Design the piece that guides and seals a 55 mm chromed rod where it leaves an electric cylinder. Datum: the barrel's front face, forward positive.

1. Behind the datum it centres in the barrel's 82 mm H7 bore.
2. Ahead of it lies a flange, 25 mm thick and bored 82 mm, with a recess 86.5 mm wide and 4 mm deep on the barrel's side. The flange must seat on the barrel, and it holds the guide in, bonded with retaining compound that also seals the joint.
3. The guide also centres the machine's 82 mm bore, standing 1 to 3 mm proud of the flange.
4. It carries a bush 55 x 60 x 25, a U-cup 55 x 63 x 5 and a wiper 55 x 72 x 8.
5. A rubber ring 65 x 75 x 6 sits at its rear. The piston meets the rubber at -20 mm, and must land on metal 2 mm later with up to 30 kN.
6. Dust and oil mist; 900 a year.

Everything here is round and must be coaxial, so I turn it from 6061-T6 bar and anodise it. The spigot, bush seat and seal groove are cut in one chucking, which lines the rod up with the barrel.

The spigot and the nose are both 81.95 mm. Between them an 86 mm collar sits in the flange's recess and takes the forward push. The collar starts 0.2 mm ahead of the barrel, so the flange seats first. The retaining compound keeps the guide from shifting back through that gap. The nose ends 2 mm proud.

From the rear come the bush seat, a 3 mm land, a groove 5.5 mm wide for the U-cup, another 3 mm land and the wiper's seat. The lands are bored 56 mm, so the rod touches only the bush and the lips.

A 65 mm boss centres the rubber and ends at -18 mm. There the piston lands on a ring 62 to 65 mm across: 30,000 / 299 mm² = 100 MPa.

The model, in build123d:

```python
"""Rod guide."""

from types import SimpleNamespace as Sizes
from build123d import *

EDGE, LEAD_IN = 0.5, 1  # chamfers on edges, and on seats and spigots
PILOT_PLAY = 0.05
LARGE = Sizes(
    side=94, corner=8, bore=82, ties=72, rod=55,  # corner screws as ISO 15552 size 80
    block=40, block_corner=5, pilot=60, mounts=(76, 34), mount_screw=8,  # rear face of the bearing block
    screw=32, journal=25, journal_pitch=1.5, shaft=20, shaft_key=6,  # ball screw
    nut=50, nut_length=62, nut_flange=80, nut_flats=62, nut_flange_t=12, nut_circle=65, nut_screw=8,  # DIN 69051 ball nut
    bearing=62, bearing_w=17, bearing_z=3, shoulder=54, shim=50, spacer=(32, 5), locknut=38, locknut_t=15,  # 7305 B, which outlasts the ball screw
    gland=11, gland_bore=35, gland_circle=70, gland_screws=10, stop=50,
    rear_bumper=43, front_bumper=(65, 75), spigot=14, bush=(60, 25), wiper=(72, 8),
    piston=75, front_ring=49, rod_bore=46, rod_thread=48, end_thread=48, end_length=40, pitch=2, relief=1.5, thread=24)
FLANGE_T = 25
GUIDE_D, GUIDE_PROUD = 82, 2
GUIDE_COLLAR, GUIDE_COLLAR_T, COLLAR_GAP = 86, 4, 0.2  # the collar stays clear of the barrel, so that the flange seats
SEAL_D, SEAL_T, LAND = 63, 5, 3  # U-cup and the lands beside it
FRONT_SEAT = 4
CUT = Mode.SUBTRACT
GUIDE_FRONT = FLANGE_T + GUIDE_PROUD
SEAL_Z = GUIDE_FRONT - LARGE.wiper[1] - LAND - SEAL_T - EDGE


def half_section(*corners):
    """Half section of a round piece through corners (diameter, z); a third number chamfers that corner, and a fourth rounds it instead."""
    with BuildSketch(Plane.XZ) as sketch:
        Polygon(*[(c[0] / 2, c[1]) for c in corners], align=None)
        for d, z, size in (c for c in corners if len(c) == 3):
            chamfer(sketch.vertices().sort_by_distance((d / 2, z, 0))[0], size)
        for d, z, _, radius in (c for c in corners if len(c) == 4):
            fillet(sketch.vertices().sort_by_distance((d / 2, z, 0))[0], radius)
    return sketch.sketch


def ring_section(inner, outer, z0, z1):
    return half_section((inner, z0), (outer, z0), (outer, z1), (inner, z1))


s, spigot, nose, land = LARGE, LARGE.bore - PILOT_PLAY, GUIDE_D - PILOT_PLAY, LARGE.rod + 1
rear, wiper_z = -s.spigot - FRONT_SEAT, GUIDE_FRONT - s.wiper[1]
with BuildPart() as part:
    revolve(half_section(
        (s.bush[0], rear, LEAD_IN), (s.front_bumper[0], rear), (s.front_bumper[0], -s.spigot), (spigot, -s.spigot, LEAD_IN), (spigot, COLLAR_GAP),
        (GUIDE_COLLAR, COLLAR_GAP), (GUIDE_COLLAR, GUIDE_COLLAR_T), (nose, GUIDE_COLLAR_T), (nose, GUIDE_FRONT, EDGE),
        (s.wiper[0], GUIDE_FRONT, EDGE), (s.wiper[0], wiper_z), (land, wiper_z), (land, SEAL_Z - LAND), (s.bush[0], SEAL_Z - LAND)), Axis.Z)
    revolve(ring_section(s.rod, SEAL_D, SEAL_Z, wiper_z - LAND), Axis.Z, mode=CUT)

result = part.part
```
